We need the ring that surrounds a small rubber seal between a suction cup's flange and its holder, and that sets how far the rubber is squeezed. The rubber is 1.3 mm high when free and should lose about a quarter of that; its sealing beads are 7.0 mm across outside and need 0.3 mm beside them to bulge. It will be moulded in the ring and must bond to it, in a tool that shuts on the ring's own faces.

Taking the flange's face as zero, the flange is 9.2 mm across, and a rubber mouth 9.3 mm wide stands round it up to 0.5 mm. The holder above has a flat seat of 9.5 mm, and the M4 thread's run-out, which ends at 0.85 mm, must stay out of its port. Clamping reaches 625 N. The air may be damp or oily. Make 100,000 a year.

One thickness answers two demands. At 1.0 mm, the ring squeezes 1.3 mm of rubber by 23% and covers the thread's 0.85 mm run-out.

It is stamped from aluminium strip, which doesn't rust and comes at that thickness. The outside is 9.2 mm, to match the flange and clear the rubber mouth. The hole is 7.6 mm, which gives the 7.0 mm beads their 0.3 mm of room. That leaves a wall of 0.8 mm, narrower than the strip is thick, so the hole is pierced small and brought to size with a step drill.

The same drill cuts a 90 degree chamfer to 8.6 mm, which adds bonding surface. Outside it, a bare land of 8.4 mm² remains for the mould and the holder: 625 N puts 75 MPa on it, against a yield of about 190 MPa. Tumbling takes off the burrs, so that both faces lie flat.

The model, in FreeCAD:

```python
"""Washer."""

import math

import FreeCAD as App
import Part
from FreeCAD import Vector

SINK_ANGLE = 90
WASHER_D = 9.2
WASHER_T = 1.0  # covers the thread's run-out; its lower edge lies in the cup's mouth
WASHER_HOLE_D = 7.6
FACING_D = 8.6  # leaves a bare land, on which the mould shuts and the holder bears
BEAD_H = 0.15  # proud of each face of the washer: holder and flange squeeze the rubber by 23%
WASHER_TOP = BEAD_H + WASHER_T

# Both faces are free of rubber: they carry the stud's clamping force and limit the beads' squeeze
washer = Part.makeCylinder(WASHER_D / 2, WASHER_T, Vector(0, 0, BEAD_H))

# Hole and chamfer, to which the seal is bonded
hole = Part.makeCylinder(WASHER_HOLE_D / 2, 2 * WASHER_TOP)
sink_depth = FACING_D / 2 / math.tan(math.radians(SINK_ANGLE / 2))
sink = Part.makeCone(0, FACING_D / 2, sink_depth, Vector(0, 0, WASHER_TOP - sink_depth))
washer = washer.cut(hole).cut(sink)

result = washer
Part.show(result)
```
